Each rotor of a toy quadcopter is driven by a small motor through one pair of gears. This part holds motor and rotor shaft at their exact distance and goes in as a tested unit. Datum: rotor axis, z = 0 at the seam of the body shells, +x outward.

- Motor: 7 x 20 mm, upright at x = -13.8, front face at z = -7, shaft down. Its 4.6 mm pinion is already on. It turns at up to 41,000 rpm with 0.85 mN m and loses 1.1 W in hover, 2.7 W at full throttle.
- Two bushes, 5 mm outside and 2 mm long, with outer faces at z = -8.1 and 10.7. Rotor lift is 0.42 N.
- A 24.4 mm gear turns below, its hub's top at z = -8.7.
- Lower-shell bosses, 4.9 mm wide, end at z = -0.9 at x = -23.5 and 15.3; screws of 1.4 mm pass up through them into the upper shell at z = 0.
- Ledges at z = -7.9, 13 to 15 mm out on ±y.
- Upper-shell collar round the axis, 7.3 mm in bore, at z = 9.5 to 10.6: steadies the top.
- Pod inside radius 16.1 mm.

400,000 a year.

Gear centres of 13.8 mm must hold on every craft, so motor seat and bush seats are cut into one mould. PA6 stands the warm motor and takes press fits without cracking.

The motor's socket is 8 mm deep, with six crush ribs on a 6.91 mm circle that grip the 7 mm can. Its floor has a 5.2 mm hole, so the pinion passes through with 0.3 mm a side.

The shaft tube is 7.2 mm wide at its top, 0.05 mm a side inside the collar that steadies it. Bush seats of 4.9 mm at both ends give 0.1 mm of press; damp, warm nylon keeps about half of that.

At each end a saddle drops over the lower shell's boss, and its 0.9 mm lug fills the gap under the upper shell, so the shell screws clamp it. The saddles are open on one side, with edges leaning 4° so that the mould shuts on a slope.

A thin ring, 30 mm across, rests on the side ledges and stops the unit rocking. Webs of 0.7 to 0.9 mm tie everything together.

CAD program (CadQuery, mm):

```python
"""Carrier. Shaft tube, motor socket and spoked ring, about the rotor axis, with the seam at z = 0. At each end a saddle sits on a boss of the lower shell."""

import math
import cadquery as cq

WALL = 0.9
RIB = 0.9
DRAFT_ANGLE = 0.7
DRAFT = math.tan(math.radians(DRAFT_ANGLE))
SHUT_OFF = 4  # lean of the faces on which a mould's halves shut
POD_R = 17
SCREW_CLEAR = 1.6
SCREW_WELL = 3.1
LUG_IN, LUG_OUT, LUG_T = -23.5, 15.3, 0.9  # a screw at each end of a pod clamps a lug of the carrier between the shells
WELL_BOSS_D = SCREW_WELL + 2 * RIB
MODULE = 0.4
PINION_TEETH = 9
GEAR_TEETH = 60
GEAR_CENTRES = MODULE * (PINION_TEETH + GEAR_TEETH) / 2
MOTOR_D = 7
MOTOR_Z = -7
CARRIER_Z, TUBE_TOP, TUBE_D, SOCKET_TOP = -7.9, 10.5, 7.2, 1
RING_R, RING_H = 15, 1.8
SADDLE_EDGE = -0.2  # a saddle ends just short of its screw's axis
BUSH_D = 5
BUSH_L = 2
BUSH_PROUD = 0.2
BUSH_PRESS = 0.1
PRESS = 0.09  # interference at the crush ribs that grip the motor
CRUSH_RIBS, CRUSH_RIB_D = 6, 0.8


def pin(d, z0, z1):
    """A plain round pin or hole along z."""
    return cq.Workplane("XY", origin=(0, 0, min(z0, z1))).circle(d / 2).extrude(abs(z1 - z0))


def cone(d0, z0, d1, z1):
    """A cone along z, d0 across at z0 and d1 at z1."""
    low, high = (d0, d1) if z0 < z1 else (d1, d0)
    return cq.Workplane(obj=cq.Solid.makeCone(low / 2, high / 2, abs(z1 - z0), cq.Vector(0, 0, min(z0, z1))))


def boss(d, tip, root):
    """A drafted boss or cored hole, d across at its tip."""
    return cone(d, tip, d + 2 * DRAFT * abs(root - tip), root)


def rib(x0, x1, y0, y1, tip, root, draft=DRAFT):
    """A drafted rib or block that covers x0 to x1 and y0 to y1 at its tip."""
    length, width, g = abs(x1 - x0), abs(y1 - y0), draft * abs(root - tip)
    return (
        cq.Workplane("XY", origin=((x0 + x1) / 2, (y0 + y1) / 2, tip))
        .rect(length, width)
        .workplane(offset=root - tip)
        .rect(length + 2 * g, width + 2 * g)
        .loft(ruled=True)
    )


def crush_seat(d, z0, z1):
    """The room for a round part that is pressed in between crush ribs."""
    ribs = (
        cq.Workplane("XY", origin=(0, 0, z0))
        .polarArray((d - PRESS + CRUSH_RIB_D) / 2, 30, 360, CRUSH_RIBS)
        .circle(CRUSH_RIB_D / 2)
        .extrude(z1 - z0)
    )
    return pin(d + 0.2, z0, z1).cut(ribs)


def saddle_room():
    """The room under a lug of the carrier, for the lower shell's boss; it is open toward +x, and the edges of that opening lean."""
    opening = rib(SADDLE_EDGE, SADDLE_EDGE + 4, -3.5, 3.5, -LUG_T, CARRIER_Z - 1, math.tan(math.radians(SHUT_OFF)))
    return boss(WELL_BOSS_D + 0.2, -LUG_T, CARRIER_Z - 1).union(opening)


SADDLES = [(LUG_IN, 180), (LUG_OUT, 0)]

socket_d, saddle_d = MOTOR_D + 0.2 + 2 * 0.7, WELL_BOSS_D + 0.2 + 2 * 0.7
spokes = cq.Workplane("XY", origin=(0, 0, CARRIER_Z)).rect(RIB, 2 * RING_R - 1).extrude(RING_H)
carrier = (
    cq.Workplane("XY", origin=(0, 0, CARRIER_Z))
    .circle(RING_R)
    .circle(RING_R - RIB)
    .extrude(RING_H)
    .union(spokes)
    .union(rib(0, LUG_OUT, -0.35, 0.35, CARRIER_Z / 2, CARRIER_Z))
    .union(rib(LUG_IN, -GEAR_CENTRES, -RIB / 2, RIB / 2, -0.3, CARRIER_Z))
)
for x, turn in SADDLES:
    room = saddle_room().rotate((0, 0, 0), (0, 0, 1), turn)
    carrier = (
        carrier.union(boss(saddle_d, 0, CARRIER_Z).translate((x, 0, 0)))
        .cut(room.translate((x, 0, 0)))
        .cut(pin(SCREW_CLEAR + 0.1, -LUG_T, 0).translate((x, 0, 0)))
    )

# the outer lug ends inside the pod's wall
lug_end = (
    cq.Workplane("XY", origin=(POD_R, 0, -LUG_T))
    .rect(POD_R, POD_R)
    .extrude(LUG_T)
    .cut(pin(2 * (POD_R - WALL - 0.2), -LUG_T, 0))
)
motor = (-GEAR_CENTRES, 0, 0)
carrier = (
    carrier.cut(lug_end)
    .union(boss(TUBE_D, TUBE_TOP, CARRIER_Z))
    .union(rib(-GEAR_CENTRES, 0, -0.35, 0.35, SOCKET_TOP - 1, CARRIER_Z))
    .union(boss(socket_d, SOCKET_TOP, CARRIER_Z).translate(motor))
    .cut(crush_seat(MOTOR_D, MOTOR_Z, SOCKET_TOP).translate(motor))  # seat of the 7 mm motor can
    .cut(cone(MOTOR_D - 0.2, SOCKET_TOP - 0.6, MOTOR_D + 0.4, SOCKET_TOP).translate(motor))
    .cut(pin(5.2, CARRIER_Z, MOTOR_Z).translate(motor))
)
seat = BUSH_L - BUSH_PROUD
for end, way in ((CARRIER_Z, 1), (TUBE_TOP, -1)):
    carrier = carrier.cut(pin(BUSH_D - BUSH_PRESS, end, end + way * seat))
    carrier = carrier.cut(cone(BUSH_D - BUSH_PRESS, end + way * 0.3, BUSH_D + 0.4, end))
carrier = carrier.cut(cone(BUSH_D - 0.5, CARRIER_Z + seat, BUSH_D - 0.9, TUBE_TOP - seat))

result = carrier
```
